Housing of a two-finger air gripper, 3,000 a year. Datum: middle of the base, Z up, X along the broad side. Room: 40 x 24 x 48 mm. On Z sit a 15.92 mm piston (Z 6.5 to 21), a 16.95 mm cap resting on a DIN 472 ring at Z 1.5, a 13.05 mm seal retainer at Z 22, an 11 mm rod seal at Z 23.6 and a 9.64 mm bush, shoulder at Z 26.2. Fingers 9.92 mm wide swing above Z 29 on 3.47 mm pins along Y at X ±12.25, Z 34.7. M2.5 screws at Y ±8.4 lock the pins. Customers need M4 threads (front X ±12, Z 23; side Y ±6.75, Z 18; base 11, −6.5 and −11, 6.5), a 17 H9 base recess, M5 air ports and 4 mm switches along Z. Air: 7 bar, proof 10.5.

The switches need a T groove along Z, so I start from an extruded 6063-T6 profile with a groove in each narrow side, then saw and mill it. Hard anodising, 25 µm thick, lets the piston run directly in the 16 mm bore.

All seats on Z open toward the base and are bored in one chucking, so bush and cylinder share an axis. Between Z 5.5 and 7 the bore is relieved to 16.5 mm, and the piston's seal passes the lower air passage without touching it.

The finger slot is 10 mm wide, which leaves 0.055 mm of side play after anodising. Outside the pivot holes, 4 mm of wall takes the locking screws. At 21 mm thick, the wall beside the cap's seat is 2.0 mm: 1.05 × 17.03 / (2 × 2.0) = 4.5 MPa at proof pressure. The front threads are only 6 mm deep, because the grooves lie behind them.

CAD program (CadQuery, mm):

```python
"""Body."""

import cadquery as cq
from math import radians, tan

PITCH = {2.5: 0.45, 3: 0.5, 4: 0.7, 5: 0.8}  # ISO metric coarse
MOUTH = {2.5: 2.8, 3: 3.4, 4: 4.5, 5: 5.4}  # countersink at each thread
DRILL_POINT = 140
LEAD_IN, EDGE = 0.3, 0.2
SEAL_LEAD_ANGLE = 30
SEAL_RUN = 1 / tan(radians(SEAL_LEAD_ANGLE))  # length of a cone that a seal passes, for each millimetre of rise
SEAL_LEAD = LEAD_IN * SEAL_RUN
BODY_W, BODY_T, BODY_H = 36, 21, 43.5
BODY_CORNER, BODY_EDGE = 0.5, 0.2
SLOT_W, SLOT_FLOOR = 10, 29
GROOVE_MOUTH, GROOVE_W, GROOVE_DEPTH = 3, 4.4, 5  # T groove for a 4 mm cylinder switch; 4.2 wide at the least once extruded and anodised
GROOVE_LIP, GROOVE_RAMP, GROOVE_CORNER = 1.1, 0.3, 0.4
PIVOT_X, PIVOT_Z, PIVOT_D = 12.25, 34.7, 3.5
SET_M, SET_Y = 2.5, 8.4
SET_THREAD, SET_DRILL = 5.5, 6.4
MOUNT_M = 4  # ISO M4 x 0.7
FRONT_X, FRONT_Z = 12, 23
FRONT_THREAD, FRONT_DRILL = 6, 7.2  # blind, since the grooves lie behind them
SIDE_Y, SIDE_Z = 6.75, 18
MOUNT_THREAD, MOUNT_DRILL = 8, 10  # in the side and the base
BASE_HOLES = [(11, -6.5), (-11, 6.5)]
PORT_M, PORT_THREAD, PORT_DRILL = 5, 5, 6.5  # ISO M5 x 0.8 air ports for gasket fittings
OPEN_PORT, CLOSE_PORT = (-6.5, 5.9), (6.5, 20.8)  # y and z in the left side
PASSAGE_D, PASSAGE_DEPTH = 2, 15.5
BORE_D, STROKE = 16, 9
RELIEF_D, RELIEF_TOP = 16.5, 7  # wider than the piston seal, which thus passes the lower passage untouched
RECESS_D, RECESS_DEPTH = 17.03, 1.5  # locating recess 17 H9, also once anodised, which runs on as the cap's seat
RING_GROOVE_D, RING_GROOVE_W = 17.8, 1.1  # DIN 472 for a 17 mm bore
RING_T = 1
BUMPER_T = 1
BUSH_SEAT = 9.6
BUSH_FLANGE_T = 0.8
ROD_SEAL_D = 11
ROD_SEAL_ROOM = 2
RETAINER_SEAT = 13
RETAINER_T = 1
NOSE_H = 0.4
CAP_DISC = 3
CAP_FLOAT = 0.1  # the cap goes in this much further, so that the ring always finds its groove
PISTON_DISC = 3.4
PISTON_BOSS_H = 1.6
WASHER_T = 0.5
CAP_Z = RECESS_DEPTH + RING_T
SEAT_TOP = CAP_Z + CAP_DISC + CAP_FLOAT - SEAL_LEAD  # where the cone that stops the cap begins
SEAT_CONE = (RECESS_D - RELIEF_D) / 2 * SEAL_RUN
BORE_LOW = RELIEF_TOP + (RELIEF_D - BORE_D) / 2 * SEAL_RUN  # where the full bore begins
RING_GROOVE_TOP = RECESS_DEPTH + RING_GROOVE_W
WASHER_Z = PISTON_DISC + PISTON_BOSS_H  # in the piston
PISTON_H = WASHER_Z + WASHER_T
PISTON_LOW = CAP_Z + CAP_DISC + BUMPER_T
BORE_TOP = PISTON_LOW + PISTON_H + BUMPER_T + STROKE
RETAINER_TOP = BORE_TOP + RETAINER_T
BUSH_Z = RETAINER_TOP + NOSE_H + ROD_SEAL_ROOM
BUSH_SHOULDER = BUSH_Z + BUSH_FLANGE_T


def point_length(d):
    """Length of a drill's point."""
    return d / 2 / tan(radians(DRILL_POINT / 2))


def turned(profile):
    """A solid turned about Z from points of radius and height."""
    return cq.Workplane("XZ").polyline(profile).close().revolve(360, (0, 0), (0, 1))


def drilled_hole(d, depth):
    """A blind hole that ends in the drill's point."""
    return turned([(0, 0), (d / 2, 0), (d / 2, -depth), (0, -depth - point_length(d))])


def tapped_hole(m, thread, drill):
    """A blind, countersunk thread."""
    core, mouth = m - PITCH[m], MOUTH[m]
    return turned([(0, 0), (mouth / 2, 0), (m / 2, -(mouth - m) / 2), (m / 2, -thread),
                   (core / 2, -thread), (core / 2, -drill), (0, -drill - point_length(core))])


def facing(normal, points, hole):
    """The hole at each of the points, with its z along the face's normal."""
    places = [cq.Plane(origin=point, normal=normal).location for point in points]
    return cq.Workplane().newObject([hole.val().moved(place) for place in places])


def switch_groove():
    """The switch groove in the right narrow side."""
    flank = [(0, GROOVE_MOUTH / 2), (-GROOVE_LIP, GROOVE_MOUTH / 2), (-GROOVE_LIP - GROOVE_RAMP, GROOVE_W / 2), (-GROOVE_DEPTH, GROOVE_W / 2)]
    return (
        cq.Workplane("XY", origin=(BODY_W / 2, 0, 0))
        .polyline(flank + [(x, -y) for x, y in reversed(flank)])
        .close()
        .extrude(BODY_H)
        .edges("|Z and (not >X)")
        .fillet(GROOVE_CORNER)
    )


def guide_seats():
    """Radius and height along the stepped hole above the cylinder."""
    return [(RETAINER_SEAT / 2 + EDGE, BORE_TOP), (RETAINER_SEAT / 2, BORE_TOP + EDGE), (RETAINER_SEAT / 2, RETAINER_TOP),
            (ROD_SEAL_D / 2 + EDGE, RETAINER_TOP), (ROD_SEAL_D / 2, RETAINER_TOP + EDGE * SEAL_RUN), (ROD_SEAL_D / 2, BUSH_SHOULDER),
            (BUSH_SEAT / 2 + EDGE, BUSH_SHOULDER), (BUSH_SEAT / 2, BUSH_SHOULDER + EDGE), (BUSH_SEAT / 2, SLOT_FLOOR)]


side, front = BODY_W / 2, BODY_T / 2

# Block with the finger slot, its end edges broken
slot = cq.Workplane("XY", origin=(0, 0, SLOT_FLOOR)).box(BODY_W, SLOT_W, BODY_H, centered=(True, True, False))
body = (
    cq.Workplane("XY")
    .box(BODY_W, BODY_T, BODY_H, centered=(True, True, False))
    .edges("|Z")
    .fillet(BODY_CORNER)
    .cut(slot)
    .faces("<Z or >Z")
    .edges()
    .chamfer(BODY_EDGE)
)
groove = switch_groove()
body = body.cut(groove).cut(groove.mirror("YZ"))  # the left groove is like the right one

# Recess, cylinder, and the seats of retainer, rod seal and bush, each with its lead-in
body = body.cut(turned([
    (0, 0), (RECESS_D / 2 + LEAD_IN, 0), (RECESS_D / 2, LEAD_IN), (RECESS_D / 2, RECESS_DEPTH),
    (RING_GROOVE_D / 2, RECESS_DEPTH), (RING_GROOVE_D / 2, RING_GROOVE_TOP),
    (RECESS_D / 2 + LEAD_IN, RING_GROOVE_TOP), (RECESS_D / 2, RING_GROOVE_TOP + SEAL_LEAD), (RECESS_D / 2, SEAT_TOP),
    (RELIEF_D / 2, SEAT_TOP + SEAT_CONE), (RELIEF_D / 2, RELIEF_TOP), (BORE_D / 2, BORE_LOW), (BORE_D / 2, BORE_TOP),
    *guide_seats(), (0, SLOT_FLOOR),
]))

# Pivot holes, led in from the rear, and their set screw threads
body = (
    body.copyWorkplane(cq.Workplane("ZX", origin=(0, front, 0)))
    .pushPoints([(PIVOT_Z, x) for x in (-PIVOT_X, PIVOT_X)])
    .cskHole(PIVOT_D, PIVOT_D + 2 * LEAD_IN, 90)
)
set_hole = tapped_hole(SET_M, SET_THREAD, SET_DRILL)
for way in (-1, 1):  # the left pair is like the right one
    body = body.cut(facing((way, 0, 0), [(way * side, y, PIVOT_Z) for y in (-SET_Y, SET_Y)], set_hole))

# Mounting threads in the front, the right side and the base
front_hole = tapped_hole(MOUNT_M, FRONT_THREAD, FRONT_DRILL)
mount_hole = tapped_hole(MOUNT_M, MOUNT_THREAD, MOUNT_DRILL)
body = (
    body.cut(facing((0, -1, 0), [(x, -front, FRONT_Z) for x in (-FRONT_X, FRONT_X)], front_hole))
    .cut(facing((1, 0, 0), [(side, y, SIDE_Z) for y in (-SIDE_Y, SIDE_Y)], mount_hole))
    .cut(facing((0, 0, -1), [(x, y, 0) for x, y in BASE_HOLES], mount_hole))
)

# Air ports, each with a passage to its end of the cylinder
ports = [(-side, y, z) for y, z in (OPEN_PORT, CLOSE_PORT)]
body = (
    body.cut(facing((-1, 0, 0), ports, tapped_hole(PORT_M, PORT_THREAD, PORT_DRILL)))
    .cut(facing((-1, 0, 0), ports, drilled_hole(PASSAGE_D, PASSAGE_DEPTH)))
)

result = body
```
